Close the outer side of a wheel gearbox that is also the swing arm of a floor robot. Datum: wheel axle, x rear, y up, z outward from the case's back, mm.

- The case ends at z 6. Its outline is a taut band round (0, 0) r 17.5, (-3.5, 19.5) r 5, (-48.7, 13) r 14, (-54, -1.5) r 5 and (-52, -11) r 5.2, plus a stop pad, x -4 to 4.5, up to y 25.5.
- 2.2 mm screws: (-30.5, -9.5), (-3.5, 19.5), (-54, -1.5).
- Gears reach z 12.25, but behind x -1 only z 8. 2 mm gear pins end at z 14, at (-34.2, 9.2) and (-17.4, 4.7). The motor pinion at (-48.7, 13) ends at z 8 and could creep off.
- The arm swings 28° on a 4 mm pin at (-52, -11).
- A spring pulls 11.4 N on a 3.6 mm peg at (-54, 31.5), ending at z 14.3.
- The stop takes 28 N.
- Near the end of the drop, the cover's edge beside the spring's peg must press a switch lever, which stops the motors. Measured with the arm up, the lever spans y 28.2 to 32.2, from z 11.2 outward; its tip is at x -33.9 when free and about x -30 when pressed. The switch stands behind x -29.5 and above y 27.3, also from z 11.2.
- Room: z 14.9 ahead of x -46, else 15.6.

60,000 a year.

The gears need a stiff lid that holds the free ends of their pins, so this is a 2 mm ABS tray, injection moulded and parted at the seam. Its outer face lies at z 14.5, which leaves 0.25 mm over the gears.

Two small bosses rise to 15.3 mm and give the gear pins blind sockets of 2.06 mm, so each pin is held at both ends. A pip stops 0.45 mm short of the motor pinion. If the press fit creeps, the pinion meets the pip before it leaves its mesh.

A horn at the top closes round the end of the spring's peg, so the case doesn't carry the pull on a cantilever. Its rear edge presses the switch lever over the last 5° or so of the drop. The space under the horn can only be formed from the seam side, and there the draft of the rest of the wall would run the wrong way: an undercut of 0.07 mm. So that strip of wall leans outward by 0.6° instead, which adds 0.14 mm just below the horn. The pivot runs in a long boss through the full depth, narrowing to 4.09 mm at the outer face. The stop pad continues the case's, which spreads the 28 N.

Screw heads sink into wells with 1.6 mm left under them. Behind the axle only the low final gear remains, so the face slopes in from 14.5 to about 10 mm.

CAD program (CadQuery, mm):

```python
"""Left arm cover."""

import math
import cadquery as cq

DRAFT = 0.6
WALL = 2


def polar(r, angle, about=(0, 0)):
    return about[0] + r * math.cos(math.radians(angle)), about[1] + r * math.sin(math.radians(angle))


CLEAR_S = 2.5
HEAD_ROOM_S = 4.7
FINE = 0.5
COARSE = 0.6
PINION_TEETH = 12
FIRST_TEETH = 48
SECOND_TEETH = 46
FINAL_TEETH = 48
GEAR_MID = 7.75
BOX_SEAM, BOX_W = 6, 14.5
GEAR_PIN = 2
PIN_TOP = 14


def centres(module, a, b):
    return module * (a + b) / 2


ARM_PIVOT = (-52, -11)
ARM_HORN = (-54, 31.5)
TRAIN_ANGLE = 165
ARM_SECOND = polar(centres(COARSE, PINION_TEETH, FINAL_TEETH), TRAIN_ANGLE)
ARM_FIRST = polar(centres(COARSE, PINION_TEETH, SECOND_TEETH), TRAIN_ANGLE, ARM_SECOND)
ARM_MOTOR = polar(centres(FINE, PINION_TEETH, FIRST_TEETH), TRAIN_ANGLE, ARM_FIRST)
ARM_SCREWS, ARM_PAD = [(-30.5, -9.5), (-3.5, 19.5), (-54, -1.5)], 25.5
SPRING_PEG_R = 1.8


def bearing_to(a, b):
    return math.degrees(math.atan2(b[1] - a[1], b[0] - a[0]))


def at_height(z):
    return cq.Workplane("XY", origin=(0, 0, z))


def hull(z, *circles):
    """The outline of a taut band round circles, each (centre, radius), at height z."""
    order = []
    for step in range(1440):
        way = polar(1, step / 4)
        outermost = max(circles, key=lambda c: c[0][0] * way[0] + c[0][1] * way[1] + c[1])
        if outermost not in order[-1:]:
            order.append(outermost)
    order = order[:-1] if order[0] == order[-1] else order
    pairs = list(zip(order, [*order[1:], order[0]]))
    normals = [bearing_to(a, b) - math.degrees(math.acos((ra - rb) / math.dist(a, b))) for (a, ra), (b, rb) in pairs]
    outline = at_height(z).moveTo(*polar(order[0][1], normals[-1], order[0][0]))
    for k, ((a, ra), (b, rb)) in enumerate(pairs):
        start, end = normals[k - 1], normals[k]
        outline = outline.threePointArc(polar(ra, start + (end - start) % 360 / 2, a), polar(ra, end, a))
        if k < len(pairs) - 1:
            outline = outline.lineTo(*polar(rb, end, b))
    return outline.close()


def cones(r, spots, z0, z1, draft=DRAFT):
    """Round pegs drawn out from z0 to z1; they narrow toward z1 by the draft."""
    height = abs(z1 - z0)
    cone = cq.Solid.makeCone(
        r,
        r - height * math.tan(math.radians(draft)),
        height,
        cq.Vector(0, 0, z0),
        cq.Vector(0, 0, math.copysign(1, z1 - z0)),
    )
    return cq.Workplane("XY").pushPoints(spots).eachpoint(lambda loc: cone.moved(loc))


def cylinders(r, spots, z0, z1):
    return at_height(z0).pushPoints(spots).circle(r).extrude(z1 - z0)


ARM_CIRCLES = [((0, 0), 17.5), (ARM_SCREWS[1], 5), (ARM_MOTOR, 14), (ARM_SCREWS[2], 5), (ARM_PIVOT, 5.2)]


def arm_pad():
    """The flat that stops the arm in its housing."""
    flat = (
        cq.Workplane("XY", origin=(0.25, ARM_PAD - 1.1, BOX_SEAM))
        .sketch()
        .rect(8.5, 2.2)
        .vertices()
        .fillet(0.8)
        .finalize()
        .extrude(BOX_W - BOX_SEAM, taper=DRAFT)
    )
    post = (
        at_height(BOX_SEAM)
        .moveTo(3.4, (16 + ARM_PAD - 1) / 2)
        .rect(2.2, ARM_PAD - 1 - 16)
        .extrude(BOX_W - BOX_SEAM, taper=DRAFT)
    )
    return flat.union(post)


def arm_horn(z0, z1):
    return (
        hull(z0, (ARM_HORN, 3.5), ((ARM_MOTOR[0] - 3, ARM_MOTOR[1] + 6), 7.5))
        .extrude(z1 - z0)
        .cut(cylinders(13, [ARM_MOTOR], z0 - 1, z1 + 1))
    )


def gearbox_cover(circles, extra, screws, pins, motor):
    """The outer half: a tray with sunk screw seats, the holes of the gear pins and a pip that keeps the pinion on."""
    tray = hull(BOX_SEAM, *circles).extrude(BOX_W - BOX_SEAM, taper=DRAFT).union(extra)
    cavity = (
        hull(BOX_SEAM, *((at, r - WALL) for at, r in circles))
        .extrude(BOX_W - WALL - BOX_SEAM, taper=DRAFT)
        .cut(cones(3.6, screws, BOX_SEAM, BOX_W - WALL, -DRAFT))
    )
    return (
        tray.cut(cavity)
        .cut(cones(HEAD_ROOM_S / 2 + 0.05, screws, BOX_W, BOX_SEAM + 1.6))
        .cut(cylinders(CLEAR_S / 2, screws, BOX_SEAM, BOX_W))
        .union(cylinders(2.4, pins, BOX_W, PIN_TOP + 1.3))
        .union(cones(1.3, [motor], BOX_W - WALL, GEAR_MID + 0.7))
        .cut(cylinders((GEAR_PIN + 0.06) / 2, pins, BOX_SEAM, PIN_TOP + 0.2))
    )


cover = gearbox_cover(ARM_CIRCLES, arm_pad(), ARM_SCREWS, [ARM_FIRST, ARM_SECOND], ARM_MOTOR)

# Behind the axle it slopes in toward the tyre
slope = (
    cq.Workplane("XZ")
    .polyline([(-1, BOX_W), (19, BOX_W - 4.5), (19, BOX_W + 1), (-1, BOX_W + 1)])
    .close()
    .extrude(30, both=True)
)
inside = hull(BOX_SEAM, *((at, r - 1) for at, r in ARM_CIRCLES)).extrude(BOX_W - 1 - BOX_SEAM)
cover = cover.union(slope.translate((0, 0, -WALL)).intersect(inside)).cut(slope)

horn = arm_horn(BOX_W - WALL, BOX_W).cut(cylinders(SPRING_PEG_R - 0.05, [ARM_HORN], BOX_W - WALL, BOX_W))
cover = cover.union(horn)

# Under the horn the wall leans outward, as the mould draws toward the seam there
leaning = hull(BOX_SEAM, *ARM_CIRCLES).extrude(BOX_W - WALL - BOX_SEAM, taper=-DRAFT)
cover = cover.union(leaning.intersect(arm_horn(BOX_SEAM, BOX_W - WALL)))

cover = cover.union(cones(4.4, [ARM_PIVOT], BOX_W - 1, BOX_SEAM))
cover = cover.cut(cones(2.135, [ARM_PIVOT], BOX_SEAM, BOX_W))

result = cover
```
